A servo's crank shaft, 9.44 mm in diameter, needs its front bearing in a 2 mm sheet wall with a 12 mm hole. A second 2 mm plate with a 12.2 mm hole lies on the wall's front. Measured from the wall's rear face, a rotating clutch nose of 15 mm diameter runs 1.1 mm behind, and a 0.8 mm thrust washer, 15.9 mm across, needs a fixed face 5 mm in front. The linkage loads this bearing with up to 500 N across the shaft, which turns through ±50° at about 30°/s. The bearing is dry of oil supply and seen once a year; 400 are needed annually.

At 500 N and a few millimetres a second, a plain bearing does the work of a rolling one in far less room. Phosphor bronze runs well against a steel shaft, but only with a lubricant, and solid bronze holds none of its own. The bore and the front end are therefore greased at assembly and at each yearly inspection, thinly, because the clutch behind must stay dry. The bore is 9.5 mm, for 0.06 mm of running play before pressing.

The seat is 12.04 mm, a 0.04 mm press in the wall, and 5 mm long. It passes freely through the front plate and stands 1 mm proud, so the thrust washer runs on bronze and not on sheet. A collar of 16 × 1 mm seats against the wall's rear and leaves 0.1 mm to the clutch nose.

Total length is 6 mm, or 5.4 mm between the bore's chamfers, so the pressure is 500 / (9.5 × 5.4) = 9.7 MPa. The piece is turned from bar with seat and bore in one chucking, which keeps the shaft concentric with the wall's hole.

The part in OpenSCAD (millimetres):

```openscad
// Front bush. z = 0 is the collar's rear face, 1 mm behind the wall's rear face; z runs forward.

$fn = 96;

PRESS = 0.04;
EDGE = 0.3;
SHAFT_D = 9.5;
FRONT_BUSH_D = 12;
FRONT_BUSH_L = 5;
BUSH_COLLAR = [16, 1];  // diameter, length

// The half section of the bush as (radius, z), its outer corners chamfered;
// both mouths of the bore are chamfered.
module half_section() {
    collar_r = BUSH_COLLAR[0] / 2;
    collar_l = BUSH_COLLAR[1];
    collar_edge = min(EDGE, collar_l / 4);
    body_r = (FRONT_BUSH_D + PRESS) / 2;
    top = collar_l + FRONT_BUSH_L;
    r = SHAFT_D / 2;

    polygon([
        // outside
        [collar_r - collar_edge, 0],
        [collar_r, collar_edge],
        [collar_r, collar_l - collar_edge],
        [collar_r - collar_edge, collar_l],
        [body_r, collar_l],
        [body_r, top - EDGE],
        [body_r - EDGE, top],
        // inside
        [r + EDGE, top],
        [r, top - EDGE],
        [r, EDGE],
        [r + EDGE, 0]
    ]);
}

rotate_extrude() half_section();
```
